This half of a toy's gearbox carries the motor and gear pins; 100,000 a year are needed. Coordinates are in mm from the cross shaft, Z from the toy's mid-plane. A hollow cover meets it at Z 9, with 2.2 mm screws at (16, 4.4), (−12.5, −11.1), (−16.2, 19.4) and (38.7, 20.1). The shaft's 7.9 mm sleeve carries a 24 mm gear and, down to Z −16.1, a 14 mm washer and its clip; a lever sweeps past at Z −18.3. Steel pins, 2 × 18 mm, stand at (−3.9, 14.6), (6.5, 17.4) and (16.7, 21.1) from Z −0.9; their 17 mm wheels have pinions ending at Z 2.3, 6.9 and 10. The motor, 20.1 mm across, 15.1 mm over flats lying at 120° and 25 mm long, starts at Z 9 at (26, 26.5). From its far end stand a 6.1 mm bearing, 1.5 mm long, and two tags, 2 mm wide and 3 mm long, 6.6 mm either side of its axis along the flats. Trunk posts with 3.1 mm holes grip the case between Z 0 and 9.05 at (−3.5, −18.1), (−19.5, 4.4) and (14.5, 36.9). The first pin takes 16 N from the output gear.

The case must hold five axes parallel and be cheap, so it is one ABS moulding, parted at the flat seam. Its 1.5 mm wall follows wheels, motor and clutch tube, which saves plastic and leaves room around it.

Each pin's foot is pressed into a 1.98 mm hole over 2.8 mm, in a boss that ends 0.15 mm under its pinion. The boss also carries the gear. The tube's floor ends at Z −18, clear of the lever, and its 8.1 mm bore guides the sleeve.

The motor's pocket needs draft, so it alone would hold the can only at the bottom. Four narrow crush ribs with straight crests grip the can along its length. Crests on a 20.1 mm circle, the can's own size, would squeeze it by nothing, so they lie on a 19.9 mm circle, 0.1 mm into the can at each rib. Their lead-in starts at 19.8 mm and widens toward the seam, so it leaves no step for the can to catch on. Openings in the floor let the motor's bearing and tags through.

Three ears carry tapered pegs on both faces, so closing the trunk fixes the gearbox without screws. Four lugs take the cover's screws, each on a web to the nearest wheel chamber or the motor's pocket.

The part in CadQuery (millimetres):

```python
"""Right case.

Drawn in the toy's side frame: the cross shaft, from which the places above are measured, stands at X -23.47, Y 58.60.
The axes run the same way, and Z 0 is the toy's mid-plane.
"""

import math
import cadquery as cq

DRAFT = 0.6
REACH = 75  # cuts that go right through run this far
SMALL_PILOT, SMALL_BOSS = 1.75, 4.4
ROOT = 0.6  # radius at the roots of the pins' bosses; the case's corners have half a wall inside, and one wall more outside
FRONT_AXIS, HIND_AXIS = (-29, 72), (47, 72)
PIN = 2
LEG_LEVER = 14.5
LEVER_TURN = math.degrees(math.asin(2 * LEG_LEVER / (HIND_AXIS[0] - FRONT_AXIS[0])))  # this and the leg axes above only place the cross shaft
PLAY = 0.2
CASE, CASE_WALL, CASE_SEAM, CASE_FLOOR, CASE_DRAFT = 18, 1.5, 9, -3.2, 0.7
CASE_ROUND = CASE_WALL / 2
WHEEL = 32
FINE = 0.5
COARSE = 0.7
MESH = 21.6  # centre distance in modules, with shift and backlash
TRAIN_TURNS = (105, 15, 20, 30)  # from the cross shaft to each next axis
WHEEL_TOPS, WHEEL_WIDE, PINION_WIDE = (6.6, 9.8, 12.9, 16), 2.5, 3.5  # output gear, then the three compound gears
LAST_PINION_WIDE = 5
GEAR_PIN_FOOT = -0.9
HUB = 8
CLUTCH_TUBE = 15
MOTOR, MOTOR_FLATS, MOTOR_LONG, MOTOR_RIBS, CRUSH_RIB = 20.1, 15.1, 25, (30, 150, 210, 330), 0.4
SQUEEZE = 0.1  # each crush rib's crest reaches this far into the motor's can
CASE_SCREWS, CASE_EARS = ((-7.5, 63), (-36, 47.5), (-39.7, 78), (15.2, 78.7)), ((-27, 40.5), (-43, 63), (-9, 95.5))


def polar(r, angle):
    return cq.Vector(r * math.cos(math.radians(angle)), r * math.sin(math.radians(angle)), 0)


def slope(angle):
    return math.tan(math.radians(angle))


def flat(at, turn=0):
    """A place in the side frame."""
    return cq.Location(cq.Vector(at), cq.Vector(0, 0, 1), turn)


SHAFT_AT = cq.Vector(FRONT_AXIS) + polar(LEG_LEVER, LEVER_TURN - 90)
MODULES = (COARSE, FINE, FINE, FINE)
TRAIN = [SHAFT_AT]  # cross shaft, three gear pins, motor
for module, turn in zip(MODULES, TRAIN_TURNS):
    TRAIN.append(TRAIN[-1] + polar(MESH * module, turn))
MOTOR_TURN = TRAIN_TURNS[-1] + 90


def cone(at, d, z0, z1, draft=DRAFT):
    """A round pin along Z, d across at z0, that widens toward z1 by the draft."""
    long = abs(z1 - z0)
    base = cq.Plane(cq.Vector(at) + cq.Vector(0, 0, z0), xDir=(0.6, 0.8, 0), normal=(0, 0, z1 - z0))
    if draft:
        pin = cq.Solid.makeCone(d / 2, d / 2 + long * slope(draft), long)
    else:
        pin = cq.Solid.makeCylinder(d / 2, long)
    return pin.moved(cq.Location(base))


def block(place, size, z0, z1, draft=DRAFT):
    """A rectangular bar along Z, of that size at z0, that widens toward z1 by the draft."""
    long = abs(z1 - z0)
    grow = 2 * long * slope(draft)
    foot = cq.Plane((0, 0, z1), xDir=(1, 0, 0), normal=(0, 0, z0 - z1))
    bar = cq.Workplane(foot).rect(size[0] + grow, size[1] + grow).extrude(long, taper=draft)
    return bar.val().moved(place)


def posts(spots, d, z0, z1, draft=DRAFT):
    return cq.Workplane().newObject([cone(at, d, z0, z1, draft) for at in spots])


def holes(spots, d, z0, z1, draft=0):
    return posts(spots, d, z0, z1, draft)


def ring(at, z):
    """Picks the full circle around an axis at that level."""
    return cq.selectors.NearestToPointSelector((at.x, at.y, z))


def motor_pocket(grow, z0, z1, draft):
    size = MOTOR + 2 * grow
    flats = block(flat(TRAIN[4], MOTOR_TURN), (size + 4, MOTOR_FLATS + 2 * grow), z0, z1, draft)
    return cq.Workplane(obj=cone(TRAIN[4], size, z0, z1, draft)).intersect(cq.Workplane(obj=flats)).val()


def rounded_cup(lobes, grow):
    """Lobes on one floor, with the waists between them and the floor's edge rounded."""
    cup = cq.Workplane(obj=lobes[0])
    if len(lobes) > 1:
        cup = cup.union(cq.Workplane().newObject(lobes[1:]))
        cup = cup.edges("not(%LINE or %CIRCLE)").fillet(CASE_ROUND)
    return cup.faces("<Z").edges().fillet(CASE_ROUND + grow)


def gear_chamber(grow, floor, past, motor_floor):
    """Follows the wheels and the motor from their floors to the seam; grow 0 is the inside."""
    end = CASE_SEAM + past

    def grown(z, deepest):
        return grow + (z - deepest) * slope(CASE_DRAFT)

    wheels = [
        cone(at, module * (WHEEL + 2) + 1.4 + 2 * grown(floor, CASE_FLOOR), floor, end, CASE_DRAFT)
        for at, module in zip(TRAIN, MODULES)
    ]
    motor = motor_pocket(0.03 + grown(motor_floor, CASE_SEAM - MOTOR_LONG), motor_floor, end, CASE_DRAFT)
    return rounded_cup(wheels, grow).union(rounded_cup([motor], grow - 0.2))  # less, to clear the motor's end cap


def case_right_body(grow, past=0):
    """Gear chamber, motor pocket and clutch tube."""
    floor, tube_floor = CASE_FLOOR + CASE_WALL - grow, CASE_WALL - CASE - grow
    tube = cone(SHAFT_AT, CLUTCH_TUBE + 2 * grow, tube_floor, 0, CASE_DRAFT)
    return (
        gear_chamber(grow, floor, past, CASE_SEAM - MOTOR_LONG - 0.05 - grow)
        .union(rounded_cup([tube], grow))
        .edges(ring(SHAFT_AT, floor))
        .fillet(CASE_ROUND)
    )


def lugs(spots, d, z0, z1):
    """Eyes outside the gearbox, each on a web to the nearest axis, a wheel's or the motor's; they taper from the seam at z0."""
    eyes = []
    less = 2 * (z0 - z1) * slope(1)
    for spot in spots:
        at = cq.Vector(spot)
        axis = min(TRAIN, key=lambda a: (a - at).Length)
        web = axis - at
        top = cq.Plane((at + axis) * 0.5 + cq.Vector(0, 0, z0), xDir=web, normal=(0, 0, -1))
        eyes.append(
            cq.Workplane(top)
            .slot2D(web.Length + d, d)
            .workplane(offset=z0 - z1)
            .slot2D(web.Length + d - less, d - less)
            .loft(ruled=True)
            .val()
        )
    return cq.Workplane().newObject(eyes)


tops = [top - WHEEL_WIDE - wide - 0.15 for top, wide in zip(WHEEL_TOPS[1:], (LAST_PINION_WIDE, PINION_WIDE, PINION_WIDE))]

# crush ribs, which start further in than their crests and are cut back to them, so that the crests are straight
grips = cq.Workplane()
for turn in MOTOR_RIBS:
    place = flat(TRAIN[4], MOTOR_TURN + turn) * cq.Location(cq.Vector(MOTOR / 2 + 0.3, 0, 0))
    rib = block(place, (1, CRUSH_RIB), CASE_SEAM - 0.2, CASE_SEAM - MOTOR_LONG - 0.5)
    grips = grips.union(cq.Workplane(obj=rib))
grips = (
    grips
    .cut(holes([TRAIN[4]], MOTOR - 2 * SQUEEZE, CASE_SEAM, -REACH))
    .cut(holes([TRAIN[4]], MOTOR - 2 * SQUEEZE - 0.1, CASE_SEAM - 1.2, CASE_SEAM, 30))  # lead-in
)

case = (
    case_right_body(CASE_WALL)
    .union(lugs(CASE_SCREWS, SMALL_BOSS + 0.2, CASE_SEAM, CASE_SEAM - 6.5))
    .union(lugs(CASE_EARS, 5.2, CASE_SEAM, CASE_SEAM - 2))
    .union(posts(CASE_EARS, 4.6, 0.05, CASE_SEAM - 2))
    # pegs into the trunk's posts
    .union(posts(CASE_EARS, 3.05, 0.05, -2.75, -1))
    .union(posts(CASE_EARS, 3.05, CASE_SEAM, CASE_SEAM + 2.8, -1))
    .cut(case_right_body(0, 1))
    .union(grips)
)
for at, top in zip(TRAIN[1:4], tops):
    case = case.union(posts([at], 4.15, top, CASE_FLOOR + 1))
roots = [case.edges(ring(at, CASE_FLOOR + CASE_WALL)).val() for at in TRAIN[1:4]]
case = (
    case.newObject(roots).fillet(ROOT)
    .cut(holes(TRAIN[1:4], PIN - 0.02, GEAR_PIN_FOOT, GEAR_PIN_FOOT + 2.8))  # grips the pin's foot; the cover holds its other end
    .cut(holes(TRAIN[1:4], PIN - 0.02, GEAR_PIN_FOOT + 2.8, CASE, DRAFT))
    .cut(holes(CASE_SCREWS, SMALL_PILOT - 0.05, CASE_SEAM - 5.5, CASE, DRAFT))
    .cut(holes([SHAFT_AT], HUB + PLAY / 2, -REACH, 0))
    .cut(holes([TRAIN[4]], 6.3, -REACH, 0))
)
for x in (1, -1):  # the motor's tags
    place = flat(TRAIN[4], MOTOR_TURN) * cq.Location(cq.Vector(x * MOTOR * 0.33, 0, 0))
    case = case.cut(cq.Workplane(obj=block(place, (2.4, 4), -REACH, 0, 0)))

result = case
```
